Where two leads leave the open end of a drone's carbon boom, they must be held off the sharp tube edge and kept from sliding as the motor ahead tilts, and dirt and dew should stay out. The tube is 23 mm inside; from its axis, the motor lead, 8.5 mm thick, passes 2 mm to one side and 1.5 mm up, and the servo lead, 2.5 mm thick, 4 mm to the other side and 6.5 mm down. Both leads already carry plugs too large for a hole of their own size, and 120 pieces are needed a year.

A soft disc does all three jobs. It is laser-cut from 3 mm EPDM sheet, which needs no mould and stands weather.

The disc is 23.5 mm across in a 23 mm tube, so it is squeezed 0.25 mm all round and stays in without glue. The holes are cut at the leads' own 8.5 and 2.5 mm, so the rubber closes on them.

The plugs can't pass such holes. A 0.4 mm slit therefore runs from each hole to the rim: the lead is laid in sideways, and the tube then presses the slit shut. The slits cut the rim on both sides, so only the 4.5 mm of rubber between the holes joins the disc's halves. Its edges are round, with no notch to start a tear, and EPDM stretches to over twice its length, so the disc doesn't tear when it is opened by hand.

CAD program (FreeCAD, mm):

```python
"""Boom grommet. Closes a front boom and grips the leads; they are laid in through its slits, so their plugs needn't pass."""

import math
import FreeCAD as App
import Part
from FreeCAD import Vector

MOTOR_LEAD = 8.5
SERVO_LEAD = 2.5
BOOM_D = 25
BOOM_LEADS, GROMMET_T = ((2, 1.5, MOTOR_LEAD), (-4, -6.5, SERVO_LEAD)), 3  # each lead's place across and up from the boom's axis (x and y here; the axis is z), and its diameter; the disc's thickness

grommet = Part.makeCylinder((BOOM_D - 2) / 2 + 0.25, GROMMET_T, Vector(0, 0, -GROMMET_T / 2))
for y, z, d in BOOM_LEADS:
    hole = Part.makeCylinder(d / 2, GROMMET_T, Vector(0, 0, -GROMMET_T / 2))
    slit = Part.makeBox(BOOM_D, 0.4, GROMMET_T, Vector(0, -0.2, -GROMMET_T / 2))
    opening = hole.fuse(slit).removeSplitter()
    opening.rotate(Vector(0, 0, 0), Vector(0, 0, 1), math.degrees(math.atan2(z, y)))
    opening.translate(Vector(y, z, 0))
    grommet = grommet.cut(opening)

result = grommet.removeSplitter()
Part.show(result)
```
